A three-seat garden swing hangs from its stand on two of these, one at each end, and each should give a few millimetres as people sit down. Above, it hangs on a nylon spool whose groove has a 20 mm floor and takes a round section up to 10.4 mm wide, between two lugs 17 mm apart that reach 13.5 mm below the spool's axis; 118 mm below that axis it holds the 12 mm eyes of two arms, each 3 mm thick, side by side on an axis parallel to the spool's. It carries up to 2 kN while the bench swings 15 degrees each way, and 3 kN at rest when people crowd the bench's edge, in rain and sun, and the yearly need is 40,000.

One piece of 10 mm spring wire gives both the hooks and the softness. It is formed in one run as hook, coil and hook, stress-relieved at 250 °C and coated with zinc flake.

The coil has about 4.5 turns on a mean diameter of 40 mm. At 2 kN it stretches 8 × 2,000 × 40³ × 4.5 / (80,000 × 10⁴) = 5.8 mm, and the hooks add a little. The turns lie nearly closed, at a pitch of 10.3 mm. The coil is too wide for the lugs, so it begins below them and only the hook passes between.

Spool and eyes share one direction, and the wire must cross the spool but thread the eyes. Both hooks end in open tips, and they stand a quarter turn apart.

The hooks are the critical place. The wire runs 26 mm off the line of pull: 2,000 × 26.2 / 98 = 535 MPa, or about 710 MPa with curvature and direct pull. At 3 kN it reaches about 1,070 MPa, so samples need a proof load.

CAD program (CadQuery, mm):

```python
"""Spring hook. Z points up; the origin is on the coil's axis at the coil's lower end, 74.9 mm below the spool's axis."""

from math import atan2, cos, degrees, hypot, radians, sin
import cadquery as cq


def polar(length, angle):
    return length * cos(radians(angle)), length * sin(radians(angle))


WIRE, COIL_R, COIL_PITCH, HOOK_R, HOOK_LEAN, HOOK_TIP = 10, 20, 10.3, 17, 45, 10  # hooks for 1.5 x 2 kN, wide enough to bend
HOOK_TURN = degrees(atan2(HOOK_R, COIL_R))
COIL_ANGLE = 4 * 360 + 270 - 2 * HOOK_TURN  # leaves the two hooks crossed
COIL_H = COIL_PITCH * COIL_ANGLE / 360
HOOK_OUT = hypot(COIL_R, HOOK_R)
HOOK_SLANT = (HOOK_OUT - HOOK_R) / sin(radians(HOOK_LEAN))

# the bend that turns the wire up from the coil
bend = (
    cq.Workplane("XZ", origin=(COIL_R, 0, 0))
    .circle(WIRE / 2)
    .revolve(90, (0, HOOK_R), (1, HOOK_R))
)

# the hook itself, in the upright plane through the coil's axis
hook_path = (
    cq.Workplane(cq.Plane((0, 0, 0), (COIL_R, HOOK_R, 0), (HOOK_R, -COIL_R, 0)))
    .center(HOOK_OUT - HOOK_R, HOOK_R)
    .moveTo(HOOK_R, 0)
    .threePointArc(polar(HOOK_R, HOOK_LEAN / 2), polar(HOOK_R, HOOK_LEAN))
    .polarLine(HOOK_SLANT, 90 + HOOK_LEAN)
    .tangentArcPoint((-HOOK_OUT, HOOK_SLANT * cos(radians(HOOK_LEAN))), relative=False)
    .line(0, -HOOK_TIP)
    .wire()
)
hook = (
    cq.Workplane("XY", origin=(COIL_R, HOOK_R, HOOK_R))
    .circle(WIRE / 2)
    .sweep(hook_path)
    .union(bend)
)

coil = cq.Workplane(obj=cq.Wire.makeHelix(COIL_PITCH, COIL_H, COIL_R))
spring = (
    cq.Workplane("XZ")
    .moveTo(COIL_R, 0)
    .circle(WIRE / 2)
    .sweep(coil, isFrenet=True)
    .union(hook.rotate((0, 0, 0), (1, 0, 0), 180))
    .union(hook.rotate((0, 0, 0), (0, 0, 1), COIL_ANGLE).translate((0, 0, COIL_H)))
)

result = spring
```
